An aileron is built in three lengths bonded end to end; this is the innermost, on the right wing. Distances run outboard along the hinge line, which lies 4.5 mm above the wing's flat underside.

- The wing's opening starts at −1.5 mm. Its front is an upright face 0.6 mm ahead of the hinge line. The seam to the next length is at 191 mm, with a 4 mm carbon rod across it that reaches about 78 mm into yours, 42% of the way from hinge to trailing edge.
- Outline: the wing's section, 67 mm deep behind the hinge and 18 mm high inboard, 60 and 16 mm at the seam.
- Hinges at 25 and 165 mm: each has a 3 mm peg for you to hold, which ends 10 mm behind the hinge line, and a 10 mm wide, 3.4 mm thick knuckle on the wing that shifts 2.2 mm each way.
- The aileron is located lengthwise at 360 mm only.

It moves 20° each way. Air at 35 m/s gives 0.12 N m about the hinge. Temperatures run from −20 to +60 °C; the wing is plywood. 100 a year.

Light weight and a true aerofoil matter here, and the load is small. A hollow shell of sintered PA12 does it in one piece, with 0.8 mm skins and 1.5 mm end walls. Two 0.8 mm ribs, at 62 and 124 mm, keep the skins from panting.

The nose has two 20° bevels meeting at hinge height, so it can swing fully both ways behind a 1.2 mm gap. Solid blocks at both hinges hold the pegs over their length. In front of them, rooms 15 mm long and 4 mm in diameter let the knuckles slide.

They need to: 360 mm of nylon grows or shrinks 1.4 mm over 40 K, while plywood barely moves. For the same reason I leave 2.5 mm at the inboard end.

Loose powder has to come out of every closed cell. Six slots, 10 × 5.5 mm, two to a cell, open into the hinge gap, where they don't disturb the air. A 4.2 mm bore takes the rod.

The model, in build123d:

```python
"""Right inner aileron."""

import math
from functools import cache
from build123d import *

GLUE = 0.1  # bond line
PLAY = 0.2  # of a tab in its slot, and of a tube in a printed or cut hole
WALL = 1.5
LEADING_EDGE, SWEEP, CHORD, TAPER = 415, 0.026, 292, 0.091  # at the centre line, and per mm of span
FOIL_TOP = [(0, 0.035), (0, 0.07), (0.1, 0.132), (0.3, 0.158), (0.6, 0.117), (1, 0.01)]  # Bezier poles in chords; a Clark Y
FOIL_NOSE = [(0, 0.035), (0, 0.012), (0.04, 0), (0.15, 0)]
ROOT = 63
SEAM = 725
THIN = 0.8  # printed walls of wing and tail
FLAP_SPAN, FLAP_LINE = (64.5, 474.5), (613.5, 576.5)
AILERON_SPAN, AILERON_LINE = (534.5, 1268), (577, 521.5)
END_GAP, HINGE_GAP, HINGE_Z = 1.5, 0.6, 4.5
GROWTH = 1  # more gap at the ends that lie far from a horn, since nylon grows with heat and the plywood wing does not
RIB_PITCH = 62
VENT_CHORD = 0.42
SURFACE_PARTS = {  # the seams fit them to the printer
    "flap": {"inner": (FLAP_SPAN[0], 347), "outer": (347, FLAP_SPAN[1] - GROWTH)},
    "aileron": {"inner": (AILERON_SPAN[0] + GROWTH, SEAM), "middle": (SEAM, 1000), "outer": (1000, AILERON_SPAN[1] - GROWTH)}}
AILERON_RANGE = (-20, 20)
FLAP_HINGES = (30, 160, 300, 385)
AILERON_HINGES = (25, 165, 360, 545, 710)
FLAP_HORN = 198
AILERON_HORN = 396
PEG_D, PEG_L, ROD_D = 3, 10, 4  # hinge points and carbon rods
FLOATING_HINGES = {name: [x for x in hinges if x != min(hinges, key=lambda other: abs(other - horn))]
                   for name, hinges, horn in (("flap", FLAP_HINGES, FLAP_HORN), ("aileron", AILERON_HINGES, AILERON_HORN))}
KNUCKLE_ROOM = (4, 15)
ESCAPE, ESCAPE_PITCH, ESCAPE_Z = (10, 5.5), 31, 1.5  # slots in the hinge gap, through which the powder is blown out
HORN_T = 2
HORN_TANG = (6, 16, 3)


def spot(place, *at):
    return (place * Pos(*at)).position


def between(a, b, share):
    return a + (b - a) * share


def block(x0, x1, y0, y1, z0, z1):
    return Solid.make_box(x1 - x0, y1 - y0, z1 - z0, Plane((x0, y0, z0)))


def pin(a, b, d):
    a, b = Vector(a), Vector(b)
    return Solid.make_cylinder(d / 2, (b - a).length, Plane(a, z_dir=b - a))


def across(points, x0, x1):
    """A side view (y, z) drawn out along x."""
    return Solid.extrude(Face(Wire.make_polygon([(x0, y, z) for y, z in points])), (x1 - x0, 0, 0))


def bezier(poles, t):
    """Point and direction on a Bezier curve."""
    poles = [Vector(p) for p in poles]
    while len(poles) > 2:
        poles = [between(a, b, t) for a, b in zip(poles, poles[1:])]
    return between(*poles, t), (poles[1] - poles[0]).normalized()


def foil_point(poles, front, chord, t, inset=0):
    """Point (y, z) and direction on one side of an aerofoil, inset from its surface."""
    point, way = bezier([(-front - u * chord, h * chord) for u, h in poles], t)
    side = 1 if poles[1][1] > poles[0][1] else -1
    return point + Vector(-way.Y, way.X) * (side * inset), way


def foil_curve(poles, front, chord, inset=0, start=0, end=1):
    steps = 2 * len(poles)
    marks = [between(start, end, (k / steps) ** 1.3) for k in range(steps + 1)]
    at = lambda t: foil_point(poles, front, chord, t, inset)[0]
    rates = [(at(t + 1e-6) - at(t)) / 1e-6 for t in (start, end)]
    return Edge.make_spline([at(t) for t in marks], rates, parameters=marks, scale=False)


def wing_plan(x):
    """Leading edge and chord."""
    return LEADING_EDGE - SWEEP * x, CHORD - TAPER * x


def wing_foil(front, chord, inset=0, end=1, top=FOIL_TOP):
    upper, nose = foil_curve(top, front, chord, inset, end=end), foil_curve(FOIL_NOSE, front, chord, inset)
    heel = Vector((upper @ 1).X, inset)
    return Wire([upper, Edge.make_line(upper @ 1, heel), Edge.make_line(heel, nose @ 1), nose])


def wing_top(x, station, inset=0):
    """Height of the upper surface above the underside."""
    low, high = 0, 1
    for _ in range(30):
        t = (low + high) / 2
        point = foil_point(FOIL_TOP, *wing_plan(x), t, inset)[0]
        low, high = (t, high) if -point.X < station else (low, t)
    return point.Y


def spanwise(sections, ruled=True):
    """A loft through (x, outline) pairs."""
    return Solid.make_loft([Plane.YZ.offset(x) * outline for x, outline in sections], ruled)


def wing_body(x0, x1, inset=0, end=1):
    return spanwise([(x, wing_foil(*wing_plan(x), inset, end)) for x in (x0, x1)])


def hinge_line(span, line, z):
    return Plane((span[0], -line[0], z), (span[1] - span[0], line[0] - line[1], 0), (0, 0, 1)).location


FLAP_HINGE = hinge_line(FLAP_SPAN, FLAP_LINE, HINGE_Z)
AILERON_HINGE = hinge_line(AILERON_SPAN, AILERON_LINE, HINGE_Z)
FLAP_GAP = (ROOT, FLAP_SPAN[1] + END_GAP)
AILERON_GAP = (AILERON_SPAN[0] - END_GAP, AILERON_SPAN[1] + END_GAP)
SURFACES = {"flap": (FLAP_SPAN, FLAP_LINE, FLAP_GAP, FLAP_HINGE, FLAP_HINGES),
            "aileron": (AILERON_SPAN, AILERON_LINE, AILERON_GAP, AILERON_HINGE, AILERON_HINGES)}


def behind_hinge(up, down, inset=0):
    """What lies behind a surface's two bevels."""
    nose, high = -HINGE_GAP - inset, 60
    return across([(nose, 0), (nose - high * math.tan(math.radians(up)), high), (-200, high),
                   (-200, -high), (nose - high * math.tan(math.radians(down)), -high)], -100, 900)


def vent_line(span, line, plan, height, hinge):
    """Two points on the bore that runs through a surface's ribs, at mid thickness."""
    stations = [between(s, sum(plan(x)), VENT_CHORD) for x, s in zip(span, line)]
    return [spot(hinge.inverse(), x, -s, height(x, s) / 2) for x, s in zip(span, stations)]


ESCAPE_OUTLINE = SlotOverall(*ESCAPE).wire()
VENTS = {name: vent_line(span, line, wing_plan, wing_top, hinge) for name, (span, line, _, hinge, _) in SURFACES.items()}


def escape_slots(walls, blocks, z, y0, y1):
    """Two slots or more into each cell between the walls, clear of the blocks."""
    slots = []
    for start, end in zip(walls, walls[1:]):
        count = max(2, round((end - start) / ESCAPE_PITCH))
        for x in (between(start, end, (k + 0.5) / count) for k in range(count)):
            near = min(blocks, key=lambda other: abs(x - other), default=-100)
            x = x if abs(x - near) > ESCAPE[0] else near + math.copysign(ESCAPE[0], x - near)
            if start + ESCAPE[0] * 0.7 < x < end - ESCAPE[0] * 0.7:
                slots.append(Solid.extrude(Plane((x, y0, z), (1, 0, 0), (0, -1, 0)) * Face(ESCAPE_OUTLINE), (0, y1 - y0, 0)))
    return slots


def control_surface(outside, inside, bevels, pegs, horn, vent, escape_z, floating=()):
    """A hollow printed surface on its hinge line, with ribs and with blocks for its hinge points and its horn."""
    box = outside.bounding_box()
    pegs, horns = [x for x in pegs if box.min.X < x < box.max.X], [x for x in (horn,) if box.min.X < x < box.max.X]
    ribs = [x for x in range(RIB_PITCH, round(box.max.X) - 40, RIB_PITCH) if x > box.min.X + 30 and all(abs(x - other) > 8 for other in pegs + horns)]
    way, ends = (vent[1] - vent[0]).normalized(), sorted(point.X for point, _ in outside.find_intersection_points(Axis.X))
    forks, (room_d, room_l) = [x for x in pegs if x in floating], KNUCKLE_ROOM
    with BuildPart() as cells:
        add(inside)
        add(behind_hinge(*bevels, 1.2), mode=Mode.INTERSECT)
        add([*(block(x, x + THIN, -200, 5, -30, 40) for x in ribs), *(block(x - 3, x + 3, -PEG_L - 1.5, 5, -30, 40) for x in pegs),
             *(block(x - room_l / 2 - WALL, x + room_l / 2 + WALL, -room_d / 2 - WALL, 5, -30, 40) for x in forks),
             *(block(x - HORN_T - 2, x + 2, -HORN_TANG[1] - 1.5, 5, -30, 40) for x in horns)], mode=Mode.SUBTRACT)
    with BuildPart() as surface:
        add(outside)
        add(behind_hinge(*bevels), mode=Mode.INTERSECT)
        add(cells.part, mode=Mode.SUBTRACT)
        add([pin(vent[0] - way * 20, vent[1] + way * 20, ROD_D + PLAY), *(pin((x, 2, 0), (x, -PEG_L - 0.3, 0), PEG_D + PLAY) for x in pegs),
             *(pin((x - room_l / 2, 0, 0), (x + room_l / 2, 0, 0), room_d) for x in forks),
             *(block(x - HORN_T - GLUE, x + GLUE, -HORN_TANG[1] - GLUE, GLUE - HORN_TANG[0], -30, HORN_TANG[2] + GLUE) for x in horns)],
            mode=Mode.SUBTRACT)
        add(escape_slots([ends[0] + WALL, *ribs, ends[-1] - WALL], pegs + horns, escape_z, 0, -6), mode=Mode.SUBTRACT)
    return surface.part


def wing_surface(name, part, bevels, horn):
    span, _, _, hinge, pegs = SURFACES[name]
    x0, x1 = (x + side * GLUE / 2 if span[0] + GROWTH < x < span[1] - GROWTH else x for x, side in zip(SURFACE_PARTS[name][part], (1, -1)))
    outside, inside = wing_body(x0, x1), wing_body(x0 + WALL, x1 - WALL, THIN, 0.97)
    return control_surface(hinge.inverse() * outside, hinge.inverse() * inside, bevels, pegs, horn, VENTS[name], ESCAPE_Z, FLOATING_HINGES[name])


@cache
def make_right_aileron(part):
    return wing_surface("aileron", part, (-AILERON_RANGE[0], AILERON_RANGE[1]), AILERON_HORN)


result = make_right_aileron('inner')
```
